We need the upper half of a benchtop oven's cabinet skin: the roof, most of the right side and a strip of the left. Sizes are in mm, back from the cabinet's front face and down from the top of the front frame.

- Front frame: 362.6 wide and 399.6 high outside, flanges 22 deep; to be gripped without play.
- Lower skin: meets this one 34.8 down on the left and 364.8 down on the right. Both run from 0.6 to 380.4 back.
- Left: a 1/4 inch hinge bolt, 12.5 back and 15.8 down; its leaf, 63.5 high, lies centred across the joint. Three ST4.2 screws thread into the skin at 121, 231 and 341 back, 25.8 down.
- Right: M6 latch keeper, 13.5 back and 181.3 down. Two ST4.2 screws pass into the back panel, 368 back, 59.8 and 339.8 down.

A hard push on the latch puts 264 N on the keeper. Indoor air, skin at about 50 °C. 600 a year.

The skin has to close tightly round a frame, so it must not be a finished tube. I fold this half from one sheet, with a long right side and a 36 mm leg on the left. It can be clamped to the frame and the lower half before the two seams are welded. The corners are bends, so the sleeve needs two long welds and not four.

It is 1.2 mm DC01, laser cut, folded to a 2.4 mm outside radius, welded and powder coated. If the skin alone carried the keeper's 264 N, the bearing stress would be 264/(6 x 1.2) = 37 MPa, which is low for this steel.

The left seam runs under the hinge leaf, so it must be ground flush or the leaf would rock. Holes of 3.2 let the left side's ST4.2 screws cut their own thread. The back panel's screws get 4.8, the hinge bolt 7 and the keeper 6.6, all for clearance.

The part in CadQuery (millimetres):

```python
"""Cabinet top.

x runs forward from the cabinet's back, y from its left side to its right, and z up from the bench.
The cabinet's front face is x = 381, and the top of the front frame is z = 412.8.
"""

import cadquery as cq

SIDES = (-1, 1)
SHEET = 1.2
BEND = 2 * SHEET  # outside radius
PILOT = 3.2  # for ST4.2 tapping screws
CLEAR = {3: 3.4, 4: 4.5, 4.2: 4.8, 5: 5.5, 6: 6.6, 6.35: 7, 8: 9}
FOOT_H = 12
DEPTH, WIDTH, HEIGHT = 381, 365, 402
TOP = FOOT_H + HEIGHT
MID_Z = FOOT_H + HEIGHT / 2
SLEEVE_ENDS = (0.6, DEPTH - 0.6)
SEAM_LEG = 36  # the sleeve's two butt welds lie this far from its corners
AXIS_Z = TOP - WIDTH / 2  # common axis of chamber and door
BACK_SCREW_X, BACK_SCREW_UP = 13, 140
BACK_SCREWS = [(BACK_SCREW_X, MID_Z + s * BACK_SCREW_UP) for s in SIDES]
DOOR_GAP = 7
HINGE_X, HINGE_PITCH = DEPTH + DOOR_GAP / 2, 293
BOLT_D = 6.35
BOLT_OUT = 16
BOLT_PITCH = 38.1
CABINET_BOLT = (HINGE_X - BOLT_OUT, AXIS_Z + HINGE_PITCH / 2 + BOLT_PITCH / 2)
LATCH_X = 401
LATCH_REACH = 33.5
KEEPER_X = LATCH_X - LATCH_REACH
HOUSING_SCREW_XS, HOUSING_SCREW_EDGE = (40, 150, 260), 27
HOUSING_SCREWS = [(x, TOP - HOUSING_SCREW_EDGE) for x in HOUSING_SCREW_XS]


def holes(points, y, d, depth=5):
    """Cutters for holes at (x, z) points, running from y along +Y, or along -Y if depth is negative."""
    return cq.Workplane("XZ", origin=(0, y, 0)).pushPoints(points).circle(d / 2).extrude(-depth)


# Roof with one whole side and a short leg of the other
short_end, long_end = TOP - SEAM_LEG, TOP - (HEIGHT - SEAM_LEG)
top = (
    cq.Workplane("YZ", origin=(SLEEVE_ENDS[0], 0, 0))
    .polyline(
        [
            (0, short_end),
            (0, TOP),
            (WIDTH, TOP),
            (WIDTH, long_end),
            (WIDTH - SHEET, long_end),
            (WIDTH - SHEET, TOP - SHEET),
            (SHEET, TOP - SHEET),
            (SHEET, short_end),
        ]
    )
    .close()
    .extrude(SLEEVE_ENDS[1] - SLEEVE_ENDS[0])
)
top = top.edges("|X").edges(">>Z[-2]").fillet(BEND - SHEET)
top = top.edges("|X").edges(">Z").fillet(BEND)

# Short leg
top = top.cut(holes(HOUSING_SCREWS, 0, PILOT))
top = top.cut(holes([CABINET_BOLT], 0, CLEAR[BOLT_D]))

# Whole side
top = top.cut(holes(BACK_SCREWS, WIDTH, CLEAR[4.2], -5))
top = top.cut(holes([(KEEPER_X, AXIS_Z)], WIDTH, CLEAR[6], -5))

result = top
```
